In a robot's hollow shoulder joint, loose wires pass through the middle of a motor shaft that spins at up to 376 rad/s. A tube must shield them. It turns slowly with the joint's output and also carries the ring that tells the output's angle.

All distances run from the output face toward the motor:
- Output flange: 25 mm bore from 0 to 4.8 mm, which holds the tube.
- Motor shaft: 28 mm bore from 6 to 134.5 mm.
- Ball bearing 25 × 32 × 4 in the shaft's end, from 134.5 to 138.5 mm. The shaft locates it.
- Encoder ring with an M25 × 0.75 hub, threaded from 144.5 to 150.5 mm. Its lip, from there to 151.5 mm, stops against the tube's end.
- A circuit board begins at 152.5 mm.
- Clear way for wires and their plugs: at least 18 mm.
- Load: bearing drag and the ring's weight only.
- 200 a year.

With next to no load, the space between the wires and the shaft decides this part. It is turned from 6061 bar with a 21 mm bore and 26 mm outside, which leaves 1 mm all round inside the spinning shaft.

The front end steps down to 24.95 mm, which leaves 0.05 mm for adhesive in the flange's bore. The shoulder at 4.8 mm stops against the flange and sets the tube's depth.

The rear 17 mm is 24.98 mm across. It slides in the bearing's bore, because the shaft already locates that bearing and a second stop would fight it. For the same reason the step ends 1 mm before the bearing.

The tube ends at 150.5 mm, where the encoder ring's lip meets it, 2 mm short of the board. The ring screws onto the tube's last 6 mm. A plain end would not hold it, so an M25 × 0.75 external thread is cut there, from 144.5 to 150.5 mm. In front of it, a groove 2 mm wide and 23.8 mm across gives the threading tool room to run out, so the ring reaches its stop. The groove leaves 1.4 mm of wall. The model shows the thread as a plain cylinder of 24.98 mm, its largest outside, over which the bearing still slides on.

The model, in CadQuery:

```python
"""Large cable tube."""

import cadquery as cq

BOND = 0.05
BEARING_W = 7
TAIL_W = 4
FLOAT, SPRING_ROOM = 0.02, 1.2  # the rear shaft bearing is clamped on both rings; the front one slides in its seat against a wave spring
CASE_FRONT = 8
LEAD_ROOM = 5
COVER_T = 7
COVER_SPIGOT = 3
READER_GAP = 8
BOARD_T = 2
BOARD_GAP = 10
RING_GAP = 2
RING_PITCH, RELIEF_W = 0.75, 2  # the encoder ring's thread, and the groove in which it runs out

# z = 0 is the seam at the output, and the drive lies toward -z.
web = 13  # output flange's thickness
spline_w = 14  # circular spline's width
race_w = 24  # crossed roller bearing's width
brim = 4  # flexspline's brim's thickness
stack, winding = 20, 6  # motor: stack, end windings
tube = 25  # cable tube at its ends
brake_l = 22  # brake's length

z_spline = -web
z_race = z_spline - spline_w
z_outer = z_race - 1
z_brim = z_outer - race_w
z_case = z_brim - brim
z_stack = z_case - CASE_FRONT - 1.5 - winding
z_coil = z_stack - stack - winding
z_cover = z_coil - LEAD_ROOM - COVER_SPIGOT / 3
z_brake = z_cover - COVER_T
z_spring = z_spline + BEARING_W + SPRING_ROOM  # the floor of the front bearing's seat
z_reader = z_brake - brake_l - READER_GAP
z_tail = z_reader + RING_GAP  # the motor shaft's rear end
z_board = z_reader - BOARD_T - BOARD_GAP
z_tube = z_board + 2  # the cable tube's end
tube_bore = tube - 4

r, bore = tube / 2, tube_bore / 2
step = z_tail + TAIL_W + 1  # clear of the bearing, which the motor shaft locates and in which the tube slides
thread, relief = z_reader - BOARD_T - RING_GAP, r - 0.8 * RING_PITCH  # M25 x 0.75 from here to the tube's end, drawn plain at its major diameter

result = (
    cq.Workplane("XZ")
    .polyline([
        (bore, 3 - 0.5), (bore + 0.5, 3),
        (r - BOND / 2 - 0.3, 3), (r - BOND / 2, 3 - 0.3),
        (r - BOND / 2, z_spring), (r + 0.5, z_spring),
        (r + 0.5, step), (r - FLOAT / 2, step),
        (r - FLOAT / 2, thread + RELIEF_W), (relief, thread + RELIEF_W),
        (relief, thread), (r - FLOAT / 2, thread),
        (r - FLOAT / 2, z_tube + 0.5), (r - FLOAT / 2 - 0.5, z_tube),
        (bore + 0.3, z_tube), (bore, z_tube + 0.3),
    ])
    .close()
    .revolve(360, (0, 0, 0), (0, 1, 0))
)
```
